This pin is one of a pair on which a child's prosthetic hand turns on its forearm cuff, through 30 degrees. It passes through a nylon ear of the cuff and a nylon foot of the hand. From the ear's inner face, the ear reaches to 3.25 mm; after a gap of 0.25 mm the foot runs to 5.9 mm, where a recess takes the 10 mm flat head of an M4 × 5 screw. The ear is 18 mm across. Skin lies behind a thin pad on the inner face, so nothing may stand out there, and the screw must be tightened from outside with a single key without clamping the nylon. The hardest push of the wrist puts 110 N on each pin. It meets sweat and soap. 80 are needed a year.

Tightening with one key means that the pin must hold itself. I turn it from 11.11 mm hexagon bar and leave the flats on a head 1.2 mm thick, which lies in a matching pocket of the ear, 0.1 mm below the inner face.

That pocket leaves 1.95 mm of ear to bear on. With a 7 mm journal the pressure is 110 / (7 × 1.95) = 8 MPa; running straight on the 4 mm screw it would be 14 MPa, on threads.

The journal is 4.7 mm long, so its end stands 0.1 mm past the foot. The screw seats there, metal on metal, and the foot stays free. The M4 thread runs right through, and the 5 mm screw ends inside the pin's 5.9 mm. The head's corners are turned down to 12.6 mm. Aluminium 6061 is anodised against sweat.

The part in CadQuery (millimetres):

```python
"""Wrist pivot. z = 0 lies under the head, 1.3 mm out from the ear's inner face, and +z points outward to the screw."""

import math
import cadquery as cq

WRIST_SCREW = dict(d=4, pitch=0.7, core=3.3, length=5, head_d=10, head_h=1, key=2, seat=4.2, tapped=7.5)  # a binding screw with a wide flat head
WRIST_PIVOT = dict(hexagon=11.11, head=1.2, d=7, length=4.7)
PIN_LEAD = 0.2


def pin_profile(d, length, head_d, head):
    """(radius, z) from the tip to the back of the head."""
    return [(d / 2 - PIN_LEAD, length), (d / 2, length - PIN_LEAD), (d / 2, 0), (head_d / 2, 0), (head_d / 2, PIN_LEAD - head), (head_d / 2 - PIN_LEAD, -head)]


def pivot_profile():
    return pin_profile(WRIST_PIVOT["d"], WRIST_PIVOT["length"], round(WRIST_PIVOT["hexagon"] / math.cos(math.radians(30)) - 0.2, 1), WRIST_PIVOT["head"])


def turned_pin(profile, sizes):
    """Turned to its profile, then countersunk, drilled through and tapped from the tip."""
    tip, back = profile[0][1], profile[-1][1]
    seat, d, core, tapped = sizes["seat"], sizes["d"], sizes["core"], sizes["tapped"]
    bore = [(seat / 2, tip), (d / 2, tip - (seat - d) / 2), (d / 2, tip - tapped), (core / 2, tip - tapped), (core / 2, back - tapped)]
    pin = cq.Workplane("XZ").polyline([(0, tip), *profile, (0, back)]).close().revolve(360, (0, 0), (0, 1))
    drill = cq.Workplane("XZ").polyline([(0, tip), *bore, (0, bore[-1][1])]).close().revolve(360, (0, 0), (0, 1))
    return pin.cut(drill)


hexagon = (
    cq.Workplane("XY")
    .polygon(6, WRIST_PIVOT["hexagon"] / math.cos(math.radians(30)))
    .extrude(WRIST_PIVOT["length"], both=True)
)
pivot = turned_pin(pivot_profile(), WRIST_SCREW).intersect(hexagon)

result = pivot
```
